Design the pivot pin for the bell crank that works the dial of a bathroom scale.

It passes through two channel walls, 28 mm over their outer faces, with 2.6 mm holes. Between them the crank's two ears turn on it in 2.7 mm holes. A push-on spring clip for a 2.5 mm plain shaft, 0.25 mm thick, holds the far end, with 0.4 mm of end play.

The pin goes in from one side after the levers are in place. A lever's top edge crosses its path about 10 mm outside the wall, 3 mm below the pin's axis, and whatever is on the pin must pass over it.

The crank swings some 35 degrees at each weighing and loads the pin with 11 N at most. Friction here disturbs the reading. The pivot is greased, in damp air. Quantity: 100,000 a year.

With 11 N to carry, strength does not matter; a smooth surface and quick fitting do. The clip and holes call for 2.5 mm, which leaves 0.1 mm of clearance in the walls and 0.2 mm in the ears.

I head the pin in one blow from C10C wire. The head is 4.4 mm across and 1 mm thick: wide enough to bear on the wall round a 2.6 mm hole, and small enough to pass 0.8 mm above the lever on the way in.

The shank is 31 mm long. After the walls, the end play and the clip, 2.35 mm stands out, so the clip's tongues bite on full diameter. The end is rounded by 0.3 mm to find the four holes and open the clip. It needs no groove. Tumbling and nickel plating give a smooth surface that resists damp.

The model, in FreeCAD:

```python
"""Crank pin."""

import FreeCAD as App
import Part
from FreeCAD import Vector

CHANNEL_W = 28
PIN_D = 2.5
PIN_HEAD = 4.4
PIN_L = CHANNEL_W + 3

head = Part.makeCylinder(PIN_HEAD / 2, 1)
top_edges = [e for e in head.Edges if abs(e.CenterOfMass.z - 1) < 1e-6]
head = head.makeFillet(0.4, top_edges)

pin = Part.makeCylinder(PIN_D / 2, PIN_L, Vector(0, 0, -PIN_L))
end_edges = [e for e in pin.Edges if abs(e.CenterOfMass.z + PIN_L) < 1e-6]
pin = pin.makeFillet(0.3, end_edges)

result = head.fuse(pin)
Part.show(result)
```
